This is the main plate of a small indoor robot, 20,000 a year, and it lies on two gearmotors whose common axle runs sideways 11.5 mm below its underside, between 65 mm wheels with inner faces 49 mm either side of the middle. From the plate's centre, x sideways and y rearward, it takes M3 posts at (±33, ±39.5), two casters on 29 x 23.5 mm M3 patterns centred at y = -50.75 and 47, and upright hangers 3 mm thick and 12 mm wide at x = ±22.4 and ±44, y = 20.6. Sensor discs of 25.6 mm turn on the axle at x = ±17.5, each needing room for an optical gate from above, and two motor plugs of 5.9 x 4.5 mm must pass up ahead of the axle. The driver board stands on two M3 screws at (±19, -54), and the gates' board is screwed down at (±6, 0). The front posts press down with up to 4.5 N together, and users will add M3 parts of their own.

The plate is flat and full of openings, so I laser-cut it from 3 mm acrylic; no tool is needed. A 135 mm disc just holds the front caster's outer holes, with 1.7 mm of web to the rim. Between the wheels it narrows to 88 mm, 5 mm clear of each tyre.

The inner hangers drop through slots with 0.2 mm of play, and the outer ones sit in notches in the waist's edge. Each sensor disc rises 1.3 mm into the sheet, so it gets a cross: a 6.4 x 19.4 mm bar for the disc, and a 14.4 x 7 mm arm for the gate. Ovals beside the crosses take the gate board's screws. A 16.5 mm hole passes the plugs.

At the axle line the openings leave 48 mm of width. The front posts give 4.5 × 39.5 = 178 N mm there, over 73 mm³, or 2.4 MPa. Of the remaining 3.3 mm holes, two hold the driver board and the rest are spares for M3.

The part in build123d (millimetres):

```python
"""Lower deck."""

import math
from build123d import *

SIDES = (1, -1)
M3_HOLE = 3.3
BOX_W = 18.6
MOUNT_X = 20.6
SHEET = 3
GEARBOX_X = 33.2
BOX_INNER, BOX_OUTER = GEARBOX_X - BOX_W / 2, GEARBOX_X + BOX_W / 2
CASTER_Y = {"front": -50.75, "rear": 47}
CASTER_HOLES = (29, 23.5)
DECK_D, WAIST, WHEEL_BAY, BAY_FLARE, TIP_R = 135, 88, 72, 12, 3
STANDOFF_X, STANDOFF_Y = 33, 39.5
CABLE_HOLE_D = 16.5
CABLE_HOLE_Y = -17
DISC_X, CROSS_BAR, CROSS_ARM = 17.5, (6.4, 19.4), (14.4, 7)
OVAL_X, OVAL_L, OVAL_W = 6, 5.4, 3.6
BOARD_HOLE = (19, -54)
SPARE_HOLES = [(8, 52), (22, 52), (22.5, 58.5), (32.5, 53.5), (41.5, 47), (14.3, -27.5), (14.3, -50), (22.5, -59), (32.5, -54), (42, -47.5)]
SPARE_HOLES_MIDDLE = (-54, -63.5)
STEM_W = 12
BRACKET_PLAY = 0.2


def tan(angle):
    return math.tan(math.radians(angle))


def both_sides(points):
    return [(s * x, y) for x, y in points for s in SIDES]


def caster_holes(y):
    return [(s * CASTER_HOLES[0] / 2, y + e * CASTER_HOLES[1] / 2) for s in SIDES for e in SIDES]


STANDOFF_SPOTS = both_sides([(STANDOFF_X, -STANDOFF_Y), (STANDOFF_X, STANDOFF_Y)])
CASTER_SPOTS = caster_holes(CASTER_Y["front"]) + caster_holes(CASTER_Y["rear"])

with BuildPart() as deck:
    with BuildSketch() as plan:
        Circle(DECK_D / 2)
        reach = DECK_D / 2 - WAIST / 2
        for s in SIDES:
            Polygon(*[(s * (WAIST / 2 + x), e * (WHEEL_BAY / 2 + x * tan(BAY_FLARE)))
                      for x, e in ((0, -s), (reach, -s), (reach, s), (0, s))], align=None, mode=Mode.SUBTRACT)
        fillet(plan.vertices().filter_by(lambda v: abs(v.X) > WAIST / 2 + 1), TIP_R)
        # slots and edge notches for the four brackets
        with Locations(*both_sides([(BOX_INNER - (SHEET + BRACKET_PLAY) / 2, MOUNT_X), (BOX_OUTER + (SHEET + BRACKET_PLAY) / 2, MOUNT_X)])):
            Rectangle(SHEET + BRACKET_PLAY, STEM_W + BRACKET_PLAY, mode=Mode.SUBTRACT)
        # crosses for the encoder discs and their optical gates
        with Locations(*both_sides([(DISC_X, 0)])):
            Rectangle(*CROSS_BAR, mode=Mode.SUBTRACT)
            Rectangle(*CROSS_ARM, mode=Mode.SUBTRACT)
        with Locations(*both_sides([(OVAL_X, 0)])):  # for the screws of the gates' board
            SlotOverall(OVAL_L, OVAL_W, mode=Mode.SUBTRACT)
        with Locations((0, CABLE_HOLE_Y)):
            Circle(CABLE_HOLE_D / 2, mode=Mode.SUBTRACT)
        with Locations(*CASTER_SPOTS):  # four for each caster, with the front one's inner pair, which its plate needs
            Circle(M3_HOLE / 2, mode=Mode.SUBTRACT)
        with Locations(*STANDOFF_SPOTS, *both_sides([BOARD_HOLE, *SPARE_HOLES]), *[(0, y) for y in SPARE_HOLES_MIDDLE]):
            Circle(M3_HOLE / 2, mode=Mode.SUBTRACT)
    extrude(amount=SHEET)

result = deck.part
```
